A spring strut takes weight off a robot's arm. Its upper end needs a head that joins the strut's tube to a pin on the elbow.

The datum is the crossing of pin axis and tube axis.
- Tube: 200 mm outside, 170.5 mm bore, its end 70 mm below the datum, with twelve M8 threads on a 185 mm circle.
- Pin: 60 mm, in a bush of 65 mm outside diameter and 40 mm length, centred on the datum. The pin enters from one side and ends with the bush.
- On that side, a shoulder of the pin stands at 71 mm. A groove 11 mm wide and 48 mm in diameter is centred at 35 mm.
- Pull: up to 13.5 kN along the tube, with slow swings of 12°.
- For fitting, two long M10 screws must reach the piston through the head and hold the springs.
- The head rides on the moving arm. 200 a year.

Weight at the elbow costs shoulder torque, and the stresses here are small: 13.5 kN on a 60 × 40 mm bush is 5.6 MPa. So the head is 6061-T6, about a third of the weight of steel, turned from bar and then bored across.

A 14 mm flange takes the twelve M8 screws, at 1.1 kN each. A 5 mm spigot, 1 mm smaller than the bore, centres the head in the tube to within 0.5 mm, which is enough for the pull and for the long screws. The body is 168 mm across and ends 50 mm above the pin's axis, leaving 17.5 mm of metal over the bush, on the side where the pin pulls.

A flat at 70 mm clears the pin's shoulder by 1 mm. The cross bore is blind, so dust can enter from one side only. An M10 hole from the top lets a screw drop into the pin's groove and keep the head on.

Two more holes, 55 mm either side of the centre, are tapped M10 over their top 30 mm and clear below. The long screws run down through them to the piston.

Even with the strut off the robot, the springs push the head away from the tube with about 1.7 kN, and they still push when the twelve M8 screws leave their threads. Whoever undid them unwarned would have the head fly off. So its top bears the words "Spring under load. Open only in a press", engraved 5 mm high and 0.5 mm deep on the half away from the pin's shoulder, where no screw's head covers them.

The part in CadQuery (millimetres):

```python
"""Balancer head."""

import cadquery as cq

LEAD_IN = 0.8
CLEARANCE = {3: 3.4, 4: 4.5, 5: 5.5, 6: 6.6, 8: 9, 10: 11, 12: 13.5, 16: 17.5, 20: 22}
CAN_D = 200
CAN_WALL = 15
CAN_HONED = 0.5
CAN_PCD = 185
CAN_TOP = 70
HEAD_D, HEAD_UP, HEAD_FLAT, HEAD_FLANGE, TRUNNION_D, TRUNNION_BUSH = 168, 50, 70, 14, 60, (65, 40)
JACK_Y, JACK_THREAD = 55, 30  # two long screws M10 through the head hold the piston down while the balancer is hung or taken off
GROOVE_X = 35
WARNING, LETTER, ENGRAVED = ("Spring under load.", "Open only in a press"), 7, 0.5  # font size 7 gives capitals 5 high


def spun(profile):
    """A solid of revolution about Z from corners (r, z)."""
    return cq.Workplane("XZ").polyline(profile).close().revolve(360, (0, 0), (0, 1))


def blind(d, depth):
    """Drilled hole, upward from z = 0, that ends in the drill's point."""
    return spun([(0, 0), (d / 2, 0), (d / 2, depth), (0, depth + 0.3 * d)])


def seat(steps):
    """A stepped bore, (diameter, depth) by steps, with a lead-in at its mouth."""
    r = steps[0][0] / 2
    profile, top = [(0, 0), (r + LEAD_IN, 0)], -LEAD_IN
    for d, depth in steps:
        profile += [(d / 2, top), (d / 2, -depth)]
        top = -depth
    return spun([*profile, (0, top)])


CAN_BORE = CAN_D - 2 * CAN_WALL + CAN_HONED
JACKS = [(0, JACK_Y), (0, -JACK_Y)]


def balancer_head_blank():
    r, low = HEAD_D / 2, -CAN_TOP
    return spun([(0, low - 5), (CAN_BORE / 2 - 1.5, low - 5), (CAN_BORE / 2 - 0.5, low - 4), (CAN_BORE / 2 - 0.5, low), (CAN_D / 2, low), (CAN_D / 2, low + HEAD_FLANGE), (r, low + HEAD_FLANGE),
                 (r, HEAD_UP - 10), (r - 10, HEAD_UP), (0, HEAD_UP)])


low = -CAN_TOP
bolt_holes = (
    cq.Workplane("XY", origin=(0, 0, low - 1))
    .polarArray(CAN_PCD / 2, 15, 360, 12)
    .circle(CLEARANCE[8] / 2)
    .extrude(HEAD_FLANGE + 2)
)
flat = cq.Workplane("XY", origin=(HEAD_FLAT + 20, 0, low + HEAD_FLANGE + 60.5)).box(40, HEAD_D, 120)
trunnion_seat = (
    seat([(TRUNNION_BUSH[0] + 2, HEAD_FLAT - TRUNNION_BUSH[1] / 2 - 1), (TRUNNION_BUSH[0], HEAD_FLAT + TRUNNION_BUSH[1] / 2), (TRUNNION_D + 1, HEAD_FLAT + TRUNNION_BUSH[1] / 2 + 2)])
    .rotate((0, 0, 0), (0, 1, 0), 90)
    .translate((HEAD_FLAT, 0, 0))
)
groove_hole = (
    cq.Workplane("XY", origin=(GROOVE_X, 0, TRUNNION_D / 2))
    .circle(10 / 2)
    .extrude(HEAD_UP + 1 - TRUNNION_D / 2)
)
head = balancer_head_blank().cut(bolt_holes).cut(flat).cut(trunnion_seat).cut(groove_hole)

jack_threads = cq.Workplane("XY", origin=(0, 0, low)).pushPoints(JACKS).circle(10 / 2).extrude(HEAD_UP + 1 - low)
head = head.cut(jack_threads)
jack_clearance = blind(CLEARANCE[10], HEAD_UP - JACK_THREAD - low + 6)
for x, y in JACKS:
    head = head.cut(jack_clearance.translate((x, y, low - 6)))

for x, line in zip((-25, -35), WARNING):
    # is read from the side away from the pin's shoulder
    plane = cq.Plane(origin=(x, 0, HEAD_UP - ENGRAVED), xDir=(0, -1, 0), normal=(0, 0, 1))
    head = head.cut(cq.Workplane(plane).text(line, LETTER, 1, combine=False))

result = head
```
